Each cup of a pair of headphones turns on a ball joint, and must stay where the wearer leaves it. This piece presses on the cup's dish. The origin is the dish's centre, with z towards the arm.

- Dish: radius 11 mm, PC-ABS, from z −5.7 down to a 12.8 x 9 mm hole.
- Coil spring: 13.2 mm outside, 0.8 mm wire. Its far end rests at z −2.1, and it gives 6 N at a length of 5.2 mm.
- Two fixed pillars, 3.65 mm thick at x ±3.6, rise through the hole to z −6.6 and meet posts of the same size from the arm. The piece may slide along them but not turn.
- A 1.6 mm cable passes between the pillars.
- The arm's face is at z −3.35; keep clear of it.
- The cup leans 15° and tilts 4°.
- 100,000 a year, running dry.

Dry sliding on PC-ABS under a light, steady load suits acetal, which moulds in a small tool.

Only a zone of the sphere is needed. It has a radius of 10.97 mm and runs from z −8.7 to −3.85. That covers most of the dish and leaves 0.5 mm to the arm's face, so the piece can float and the spring alone sets the pressure.

The spring stands in a recess with its floor at z −7.3, which gives the 5.2 mm it needs. The recess is 13.5 mm across at the floor and opens at 30°. This follows the outside, keeps the wall between 1.0 mm at the floor's edge and 1.5 mm higher up without a thick lump, and draws easily from the mould.

A slot 4 mm wide through the 1.4 mm floor takes both pillars with about 0.2 mm at each side. It stops the piece from turning, lets it slide, and passes the cable between the pillars.

The model, in CadQuery:

```python
"""Pivot ball. Floats on the two fixed pillars, and its spring presses it on the cup's dish.
Here the dish's centre is at z = PIVOT_Z, 16.5 mm above the origin; z points towards the arm"""

from math import radians, tan
import cadquery as cq

DEPTH = 8
TOP_Y, CROWN_R, SIDE_R = 89, 76, 128
PAD_ARC = 49
CLAMP_ARC = 9.5
COVER_ARC = 25
BOSS_HOLE = 3.9
ARM_COVER_R = 105
PIVOT_Z = 16.5
BALL_R = 11
BALL_FOOT = 7.8
BALL_FLOOR = 9.2
BALL_FLOAT = 0.5
POST_X = 3.6
COIL_D = 13.2
CUP_X, CUP_Y, CUP_LEAN = 50.5, -55, 27


def along(radius, angle):
    """A step along an arc whose centre lies on -x."""
    return cq.Location((-radius, 0, 0), (0, 0, 1), angle) * cq.Location((radius, 0, 0))


TOP = cq.Location((0, TOP_Y, 0), (0, 0, 1), 90)
CLAMP = TOP * along(CROWN_R, -PAD_ARC - CLAMP_ARC / 2)
COVER = CLAMP * along(CROWN_R, -CLAMP_ARC / 2) * along(SIDE_R, -COVER_ARC / 2)
SEAM = COVER * along(SIDE_R, -COVER_ARC / 2)
CUP = cq.Location((CUP_X, CUP_Y, 0), (0, 0, 1), -CUP_LEAN) * cq.Location((0, 0, 0), (0, 1, 0), 90)
ARM_COVER_TURN = 90 - PAD_ARC - CLAMP_ARC - COVER_ARC + CUP_LEAN
ARM_FACE = (CUP.inverse * SEAM * along(ARM_COVER_R, -ARM_COVER_TURN) * cq.Location((-DEPTH, 0, 0))).toTuple()[0][2]


def peg(diameter, root, tip, draft=1):
    """A round boss or core pin along z, of this diameter at its tip."""
    length = abs(tip - root)
    return cq.Workplane(
        obj=cq.Solid.makeCone(
            diameter / 2 + length * tan(radians(draft)),
            diameter / 2,
            length,
            cq.Vector(0, 0, root),
            cq.Vector(0, 0, tip - root),
        )
    )


slab = cq.Workplane("XY", origin=(0, 0, BALL_FOOT)).box(
    3 * BALL_R, 3 * BALL_R, ARM_FACE - BALL_FLOAT - BALL_FOOT, centered=(True, True, False)
)
slot = (
    cq.Workplane("XY", origin=(0, 0, BALL_FOOT))
    .slot2D(2 * POST_X + BOSS_HOLE + 0.1, BOSS_HOLE + 0.1)
    .extrude(2)
)

ball = (
    cq.Workplane("XY", origin=(0, 0, PIVOT_Z))
    .sphere(BALL_R - 0.03)
    .intersect(slab)
    .cut(peg(COIL_D + 0.3, ARM_FACE, BALL_FLOOR, 30))
    .cut(slot)
)

result = ball
```
